- Joins a palletizing robot's elbow housing to its wrist. Two nested drive shafts run through it.
- Datum: the housing's front face, measured toward the wrist.
- Housing: 100 mm bore, 33 deep; twelve M10 threads and an 8 mm dowel on a 152 mm circle.
- Wrist: its face lies at 563 mm. Spigot 76 mm across, 5 long, with a 75 mm bearing flange on its end, to 10 mm in, and that flange's four M4 screw heads, to 14 mm in and 74 mm across. Eight M8 screws and an 8 mm dowel on a 110 mm circle.
- Outer shaft: 28 mm. Its rear bearing, 25 × 52 × 15, lies at −45 to −30 and must float. A 32 × 52 × 7 seal lies at −54 to −47, against the housing's grease. A turning hub ends at −58.
- Hose clip: M6 on the left, at 55 mm.
- Load: 3,800 N across the wrist's centre, at 735 mm.
- Light weight matters. 400 a year.

A round tube suits a load that can come from any side, and a casting brings both flanges and the bearing's snout in one piece. I use A356, sand cast lying down round one core and delivered in T6.

The middle is about 112 mm outside and 92 inside. At its root end, 155 mm from the datum, the moment is 3,800 × 0.58 = 2.2 kN m. Divided by 75,000 mm³ that gives about 29 MPa, against a yield of 165. The 10 mm wall leaves strength in hand.

The root flange is 176 mm across. Behind it an 11 mm spigot centres the tube, and the snout reaches into the housing. Its 52 mm seat is 26 mm deep, so the bearing has 2 mm to float. Toward the wrist the tube swells to a 142 mm collar, and the 134 mm end beyond it holds the M8 threads.

Machining stands the piece on each end. The inside stays dry, and a threaded drain near the wrist shows a leaking seal.

CAD program (CadQuery, mm):

```python
"""Forearm.

z = 0 is on the elbow's axis, 290 mm behind the datum (the housing's front face, z = 290), and z runs toward the wrist.
With the forearm level, x points to the robot's left and y up; so FORE is left here, RIGHT is down and UP is toward the wrist.
"""

import math
import cadquery as cq

DRAFT = 1.5
SLOPE = math.tan(math.radians(DRAFT))
PLAY = 0.04
SQUEEZED = 0.8  # what is left of a gasket's or O-ring's thickness
LEAD = 0.4  # lead-in chamfer
STOCK = 3  # left on cast faces for machining
PRINT = 30  # length of core prints
PITCHES = {3: 0.5, 4: 0.7, 5: 0.8, 6: 1, 8: 1.25, 10: 1.5, 12: 1.75, 16: 2, 20: 2.5}
CLEAR = {3: 3.4, 4: 4.5, 5: 5.5, 6: 6.6, 8: 9, 10: 11, 12: 13.5, 16: 17.5, 20: 22}
DRILL_ANGLE = 140
FORE = (1, 0, 0)
RIGHT = (0, -1, 0)
UP = (0, 0, 1)
DOWN = (0, 0, -1)


def polar(r, angle):
    return r * math.cos(math.radians(angle)), r * math.sin(math.radians(angle))


def circle_of(d, count, first=0):
    return [polar(d / 2, first + 360 * k / count) for k in range(count)]


def on_z(z, points):
    return [(x, y, z) for x, y in points]


HEAD_X1 = 290
ROOT_CIRCLE, NECK_CIRCLE = 152, 110  # a dowel on each keeps the pitch axis parallel to the elbow's
ROOT_SCREWS_AT, NECK_SCREWS_AT = circle_of(ROOT_CIRCLE, 12, 15), circle_of(NECK_CIRCLE, 8, 22.5)
SNOUT_Z, ROOT_Z, COLLAR_Z, NECK_Z = 236, 308, 742, 853
FOREARM_SKIN = [(42, SNOUT_Z - STOCK), (42, 279, 3), (53, 279), (53, HEAD_X1 - 5.5, 2), (88, HEAD_X1 - 2), (88, ROOT_Z + 2, 2), (64, ROOT_Z + 5, 2), (63, 425, 30), (56, 445, 30),
                (55, COLLAR_Z, 5), (71, COLLAR_Z + 3, 5), (71, 824, 3), (63, 827, 2), (63, 835, 2), (67, 837, 2), (67, NECK_Z + 2)]
FOREARM_ROOM = [(20, SNOUT_Z - PRINT), (20, 268, 4), (28, 276, 4), (30, 300, 8), (54, 330, 12), (53, 420, 20), (46, 442, 20), (45, COLLAR_Z + 6, 8), (58, COLLAR_Z + 22, 8),
                (58, 800, 8), (32, 822, 6), (32, NECK_Z + PRINT)]
REAR_BEARING_Z = SNOUT_Z + 9  # behind the gear chamber's shaft seal
FOREARM_SEAT = [(52, REAR_BEARING_Z + 17 - SNOUT_Z), (46, 38)]
NECK_PILOT = 76
FOREARM_PILOT = [(NECK_PILOT + 5.2, 2 * SQUEEZED), (NECK_PILOT, 16)]
ROOT_SPIGOT = (100 - PLAY, 279)
ROOT_BACK_D = 131
BACK_FACE = 8
CLIP_TAP_AT = (70, 0, 345)  # on its left
DRAIN_AT = (0, -73, 792)  # at the low end of the dry forearm, where a worn seal tells


def outline(points):
    """A sketch through corners (x, y) or (x, y, corner radius)."""
    sketch = cq.Sketch().polygon([p[:2] for p in [*points, points[0]]])
    for x, y, r in (p for p in points if len(p) > 2):
        sketch = sketch.reset().vertices(cq.selectors.NearestToPointSelector((x, y, 0))).fillet(r)
    return sketch.reset()


def spin(profile, at=(0, 0, 0), out=UP):
    """Revolves a half section of corners (r, z) about the axis that leaves `at` along `out`."""
    base = cq.Plane(at, normal=out)
    section = cq.Plane(at, base.xDir, base.yDir * -1)
    return cq.Workplane(section).placeSketch(outline(profile)).revolve(360, (0, 0, 0), (0, 1, 0))


def ring(bore, d, z0, z1):
    return [(bore / 2, z0), (d / 2, z0), (d / 2, z1), (bore / 2, z1)]


def boss(at, out, d, high, taper=4):
    """A cast boss that ends at a point, drafted on its side and crowned on its face."""
    return spin([(0, -high), (d / 2 + high * math.tan(math.radians(taper)), -high), (d / 2, 0, 2), (0, d / 2 * SLOPE)], at, out)


def spot(at, out, d, high=8):
    """A round machined face; all that stands up to `high` over it is taken off."""
    return spin(ring(0, d, 0, high), at, out)


def seat(at, out, steps):
    """A stepped round seat: (diameter, depth) from the mouth inward."""
    r, tops = steps[0][0] / 2, [LEAD, *(depth for _, depth in steps)]
    wall = [p for (d, depth), top in zip(steps, tops) for p in ((d / 2, -top), (d / 2, -depth))]
    return spin([(0, 0), (r + LEAD, 0), *wall, (0, -tops[-1])], at, out)


def through_holes(points, out, d, depth):
    """Like holes from their mouths, `out` being the way out of the metal."""
    profile = ring(0, d, -depth, 0.5)
    return cq.Compound.makeCompound([spin(profile, at, out).val() for at in points])


def blind_holes(points, out, d, depth, drill_d, drill_depth):
    """Like tapped or reamed holes, with the drill's point below."""
    point = drill_d / 2 / math.tan(math.radians(DRILL_ANGLE / 2))
    profile = [(0, 0.5), (d / 2, 0.5), (d / 2, -depth), (drill_d / 2, -depth), (drill_d / 2, -drill_depth), (0, -drill_depth - point)]
    return cq.Compound.makeCompound([spin(profile, at, out).val() for at in points])


def tapped_holes(points, out, d, depth):
    pitch = PITCHES[d]
    return blind_holes(points, out, d, depth, round(d - pitch + 0.01, 1), depth + 3 * pitch)


def reamed_holes(points, out, d, depth):
    return blind_holes(points, out, d, depth, d - 0.2, depth + 0.5)


def forearm_casting():
    x, y, z = CLIP_TAP_AT
    return (
        spin([(0, FOREARM_SKIN[0][1] - 1), *FOREARM_SKIN, (0, FOREARM_SKIN[-1][1] + 6)])
        .union(spin([(0, -6), (11, -6), (10, 0, 1), (0, 0)], DRAIN_AT, RIGHT))
        .union(boss((x - 0.2, y, z), FORE, 19, 10))
    )


def forearm_cores():
    return spin([(0, FOREARM_ROOM[0][1] - 1), *FOREARM_ROOM, (0, FOREARM_ROOM[-1][1] + 1)])


d, z = ROOT_SPIGOT
result = (
    forearm_casting()
    .cut(forearm_cores())
    .cut(spin([(d / 2 - 1, z), (d / 2, z + 1), (d / 2, HEAD_X1), (95, HEAD_X1), (95, z)]))
    .cut(spin(ring(ROOT_BACK_D, 190, ROOT_Z, ROOT_Z + BACK_FACE)))
    .cut(spot((0, 0, SNOUT_Z), DOWN, 90))
    .cut(spot((0, 0, NECK_Z), UP, 140))
    .cut(seat((0, 0, SNOUT_Z), DOWN, FOREARM_SEAT))
    .cut(seat((0, 0, NECK_Z), UP, FOREARM_PILOT))
    .cut(through_holes(on_z(HEAD_X1, ROOT_SCREWS_AT), DOWN, CLEAR[10], ROOT_Z - HEAD_X1))
    .cut(tapped_holes(on_z(NECK_Z, NECK_SCREWS_AT), UP, 8, 18))
    .cut(through_holes([(0, ROOT_CIRCLE / 2, HEAD_X1)], DOWN, 8, ROOT_Z - HEAD_X1))
    .cut(reamed_holes([(0, NECK_CIRCLE / 2, NECK_Z)], UP, 8, 10))
    .cut(tapped_holes([CLIP_TAP_AT], FORE, 6, 9))
    .cut(through_holes([DRAIN_AT], RIGHT, 10, 16))
)
```
